Needed: the spur wheel that drives the bend shaft of a robot's wrist. It sits on a 35 mm tube beside a 61807 bearing (35 × 47 × 7), and the face of that bearing is the datum. The driving pinion has 36 teeth of module 2 and lies 15 to 31 from the datum, on an axis 92 away. A circlip on the tube faces the wheel at 31. Next to the bearing, a snap ring with a free opening of 43.6 covers the first 1.6 mm, and the rotating tube that holds it ends at 4. The bearing's inner ring measures about 39.7 outside; nothing may touch the outer one. The tube has a key 6 wide that stands 2.5 proud. Peak torque 31 N m, 2,830 rpm, in oil. 400 a year.

Module 2 at 92 mm with 36 teeth on the pinion gives 56 teeth here. The load is light: 31 / 0.056 = 550 N on a 16 mm face. Speed and quiet running matter more, so it is hobbed in 16MnCr5, case hardened and honed.

The wheel also spaces the bearing from the circlip, which makes it 31 long. The teeth fill the last 16 mm. From there a 52 mm hub runs towards the bearing and stops 5 short of it, clear of the neighbouring tube by 1. Only a collar of 39 goes on. It passes through the snap ring's 43.6 opening and touches nothing but the inner ring.

The 35 bore slides onto the tube, so the wheel comes off without a puller. Its keyway is cut right through; that also slots the collar, whose wall is only 2 mm, but the collar just transmits end thrust.

The part in CadQuery (millimetres):

```python
"""Wheel 5. z = 0 is the toothed end, at the circlip; the bearing's face, the datum, lies at z = 31."""

import math
import cadquery as cq


def polar(r, angle):
    return r * math.cos(math.radians(angle)), r * math.sin(math.radians(angle))


KEY = (6, 6, 3.5)  # DIN 6885 key: width, height, depth in the shaft; the tubes take a small one
BACKLASH = 0.1
module, teeth, face, bore, hub, length = 2, 56, 16, 35, 52, 31
collar, reach = 39, 5  # a collar passes through the snap ring, and bears on the inner ring only
edge = 0.5

pitch_r = module * teeth / 2
tip_d = module * (teeth + 2)
keyway_top = bore / 2 + KEY[1] - KEY[2] + 0.3


def half_tooth(r):
    """Half the angle that a 20 degree involute tooth covers at radius r."""
    pressure = math.radians(20)
    there = math.acos(min(pitch_r * math.cos(pressure) / r, 1))
    return math.degrees((math.pi * module / 2 - BACKLASH) / (2 * pitch_r) + math.tan(pressure) - pressure - math.tan(there) + there)


def tooth_gap():
    """The space between two teeth, centred on +x."""
    radii = [pitch_r + f * module for f in (-1.25, -0.1, 1.1)]
    flank = [(r, 180 / teeth - half_tooth(r)) for r in radii]
    root, middle, tip = [polar(r, a) for r, a in flank]
    root2, middle2, tip2 = [polar(r, -a) for r, a in flank]
    return (
        cq.Workplane("XY")
        .moveTo(*root)
        .threePointArc(middle, tip)
        .lineTo(*tip2)
        .threePointArc(middle2, root2)
        .close()
        .extrude(face)
    )


blank = (
    cq.Workplane("XY")
    .circle(tip_d / 2)
    .extrude(face)
    .faces(">Z").edges().chamfer(edge)
    .faces(">Z").workplane()
    .circle(hub / 2)
    .extrude(length - reach - face)
    .faces(">Z").edges().chamfer(edge)
    .faces(">Z").workplane()
    .circle(collar / 2)
    .extrude(reach)
    .faces(">Z").workplane()
    .hole(bore)
    .faces("<Z or >Z").edges().chamfer(edge)
)

gap = tooth_gap().val()
gaps = (
    cq.Workplane("XY")
    .polarArray(0, 180 / teeth, 360, teeth)
    .eachpoint(lambda loc: gap.moved(loc))
)
keyway = cq.Workplane("XY").box(keyway_top, KEY[0], length, centered=(False, True, False))

result = blank.cut(gaps).cut(keyway)
```
